Please design the cross beam that carries the 17 tines of a tractor rake. 1,500 a year. Datum: the pivot axis and the beam's top face.

- Tines are 25.4 × 6.35 mm bar at 76.2 mm pitch, the middle one on centre. Each shank lies flat under the top, held by one M8 bolt 30 mm behind the pivot. It runs straight back to 80 mm before curving down, and must not swivel.
- The pivot is a 25.6 mm spigot through the top, with a 30 mm washer and a 24 mm nut beneath, tightened from below.
- A saddle is welded on. Its 8 mm sides stand 120 to 128 mm from centre, on the top and against a rear face 74 mm back.

Draft is 118 N rearward on every tine, 260 mm below. Overall width is limited to 1,400 mm. Wet soil, outdoor storage.

The shanks need a flat seat with open access to nuts below, so the beam is a folded channel, 1,270 mm long and 114 mm wide. An open section is weak in twist, and that sets its thickness. Seven tines outboard of the saddle give 7 × 118 × 0.26 = 215 N m. With about 150 mm of section left at a tine, shear is about 120 MPa in 6 mm sheet and 270 MPa in 4 mm. S355 yields in shear near 205 MPa, so it is 6 mm S355.

Each tine leaves through a window 26.4 mm wide in the rear bend. The window's sides stop it swivelling, so one bolt is enough. The rear flange is 42 mm deep with a 27 mm lip turned forward, which adds section below the windows. The front flange is 27 mm.

Holes and windows are laser cut in the flat, then the lip is folded first.

The model, in CadQuery:

```python
"""Beam."""

import cadquery as cq

INCH = 25.4
BEAM_T, BEAM_R = 6, 6
TINES, TINE_PITCH = 17, 3 * INCH
TINE_W, TINE_T = INCH, INCH / 4
TINE_HOLE = 9
TINE_X = 30  # row of tine bolts
TINE_YS = [(i - (TINES - 1) / 2) * TINE_PITCH for i in range(TINES)]
BEAM_L, BEAM_FRONT, BEAM_REAR = 50 * INCH, -40, 74
FRONT_FLANGE, REAR_FLANGE, LIP = 27, 42, 27  # long enough to lie on the brake's die
WINDOW_X, WINDOW_W, WINDOW_DEEP = 57, TINE_W + 1, BEAM_T + TINE_T + 1
SPIGOT_HOLE = 26

# inner faces of the folded sheet, and the outside radius of its bends
front, rear, top, low = BEAM_FRONT + BEAM_T, BEAM_REAR - BEAM_T, -BEAM_T, BEAM_T - REAR_FLANGE
outer_r = BEAM_R + BEAM_T

beam = (
    cq.Workplane("XZ")
    .moveTo(BEAM_FRONT, -FRONT_FLANGE)
    .lineTo(BEAM_FRONT, -outer_r)
    .tangentArcPoint((BEAM_FRONT + outer_r, 0), relative=False)
    .lineTo(BEAM_REAR - outer_r, 0)
    .tangentArcPoint((BEAM_REAR, -outer_r), relative=False)
    .lineTo(BEAM_REAR, outer_r - REAR_FLANGE)
    .tangentArcPoint((BEAM_REAR - outer_r, -REAR_FLANGE), relative=False)
    .lineTo(BEAM_REAR - LIP, -REAR_FLANGE)
    .lineTo(BEAM_REAR - LIP, low)
    .lineTo(rear - BEAM_R, low)
    .tangentArcPoint((rear, low + BEAM_R), relative=False)
    .lineTo(rear, top - BEAM_R)
    .tangentArcPoint((rear - BEAM_R, top), relative=False)
    .lineTo(front + BEAM_R, top)
    .tangentArcPoint((front, top - BEAM_R), relative=False)
    .lineTo(front, -FRONT_FLANGE)
    .close()
    .extrude(BEAM_L / 2, both=True)
)

windows = (
    cq.Workplane("XY", origin=(0, 0, -WINDOW_DEEP))
    .pushPoints([(WINDOW_X, y) for y in TINE_YS])
    .box(BEAM_REAR - WINDOW_X, WINDOW_W, WINDOW_DEEP, centered=(False, True, False))
)

result = (
    beam.cut(windows)
    .copyWorkplane(cq.Workplane("XY"))
    .pushPoints([(TINE_X, y) for y in TINE_YS])
    .hole(TINE_HOLE, BEAM_T)
    .pushPoints([(0, 0)])
    .hole(SPIGOT_HOLE, BEAM_T)
)
```
